One person carries a 25 kg bench instrument by a handle at each end of its base plate.

- The plate's end face is 25 mm high and stands on the bench. It has two M5 threads, 12 mm deep, 122 mm apart and 16 mm above the bench.
- The handle must not stand above the plate's top.
- Four fingers of a bare hand must pass through it.
- Worst case: the whole weight, 250 N upward, on one handle.
- 80 a year.

At 80 a year I mill the handle from an aluminium block, 138 × 36 × 18 mm, and drill it on edge. With the screws at mid-height, its top is flush with the plate.

The opening is 106 mm long and 31 mm deep, enough for four fingers. The bar is 5 mm thick but 18 mm tall, and the lift bends it the tall way: 250 × 106 / 4 = 6600 N mm over 270 mm³ gives 25 MPa, far below yield.

Each post is 16 mm wide at its foot. A counterbore seats the M5 head 10 mm from the plate, so a 20 mm screw gets 10 mm of thread. It leaves 3 mm beside the opening, to be load-tested. The foot bears on the plate up to its chamfer, 8.2 mm above the screws, so the load's lever of 33.5 mm pulls each screw with about 250 × 33.5 / (2 × 8.2) = 511 N.

With the plate flat on the bench, the handle's underside is only 7 mm up. Setting the instrument down from a full grip then crushes the fingers under the bar: they need 25 mm, and 18 mm of that is missing. No bar below the plate's 25 mm top can leave that much, so I ask the plate's designer for four feet 18 mm high. They are fixed under the plate round its four bench bolts, so that tightening these doesn't bend it, and the bolts become 18 mm longer. This puts the underside 7 + 18 = 25 mm above the bench, and the user can grip fully without tipping the instrument. It must not be carried by these handles without the feet.

The model, in build123d:

```python
"""Handle. X runs outward from the plate's end face, Z upward from the handle's underside, 25 mm above the bench with the plate on its 18 mm feet."""

from collections import namedtuple
from build123d import *

EDGE = 0.8  # chamfer on outer edges
CORNER_R = 3.2  # inside corners, for a 6 mm cutter
Thread = namedtuple("Thread", "pitch core clear counterbore head key")  # ISO 261, ISO 273, DIN 974, ISO 4762
METRIC = {2: Thread(0.4, 1.6, 2.4, 4.3, 3.8, 1.5), 2.5: Thread(0.45, 2.05, 2.9, 5, 4.5, 2), 3: Thread(0.5, 2.5, 3.4, 6.5, 5.5, 2.5),
          4: Thread(0.7, 3.3, 4.5, 8, 7, 3), 5: Thread(0.8, 4.2, 5.5, 10, 8.5, 4), 6: Thread(1, 5, 6.6, 11, 10, 5)}
HANDLE_L, HANDLE_W, HANDLE_T, HANDLE_BAR, HANDLE_POST, HANDLE_FOOT, HANDLE_GRIP = 138, 36, 18, 5, 16, 12, 10
WAYS = {"+X": (1, 0, 0), "-X": (-1, 0, 0), "+Y": (0, 1, 0), "-Y": (0, -1, 0), "+Z": (0, 0, 1), "-Z": (0, 0, -1)}
Holes = namedtuple("Holes", "way points d depth through tap thread head sink cone reamed", defaults=(False, 0, 0, 0, 0, False, False))


def cleared(way, points, m, depth, sink=0):
    return Holes(way, points, METRIC[m].clear, depth, True, head=METRIC[m].counterbore if sink else 0, sink=sink)


HANDLE_SCREWS = HANDLE_L - HANDLE_POST
HANDLE_HOLES = {"base plate": cleared("+X", [(HANDLE_W, j * HANDLE_SCREWS / 2, HANDLE_T / 2) for j in (-1, 1)], 5, HANDLE_W, HANDLE_W - HANDLE_GRIP)}


def drill(patterns):
    """Cuts hole patterns into the part being built."""
    for h in patterns.values():
        with Locations(*[Plane(p, z_dir=WAYS[h.way]) for p in h.points]):
            if h.cone:
                CounterSinkHole(h.d / 2, h.head / 2, h.depth, 90)
            elif h.head:
                CounterBoreHole(h.d / 2, h.head / 2, h.sink, h.depth)
            else:
                Hole(h.d / 2, h.depth)
            if h.tap:
                Hole(h.tap / 2, h.thread)
            if h.reamed:
                Hole(h.d / 2 - 0.1, h.depth + 1)


def rims(part, axis=Axis.Z):
    """The edges of a plate's two faces."""
    levels = part.edges().group_by(axis)
    return levels[0] + levels[-1]


def handle_plan():
    end, inner = HANDLE_L / 2, HANDLE_L / 2 - HANDLE_POST
    with BuildSketch() as plan:
        Polygon((0, -end), (HANDLE_FOOT, -end), (HANDLE_W, -inner - 2), (HANDLE_W, inner + 2), (HANDLE_FOOT, end), (0, end), align=None)
        fillet(plan.vertices().group_by(Axis.X)[-1], 5)
        RectangleRounded(2 * (HANDLE_W - HANDLE_BAR), 2 * inner, CORNER_R, mode=Mode.SUBTRACT)
    return plan.sketch


with BuildPart() as handle:
    extrude(handle_plan(), HANDLE_T)
    chamfer(rims(handle), EDGE)
    drill(HANDLE_HOLES)

result = handle.part
```
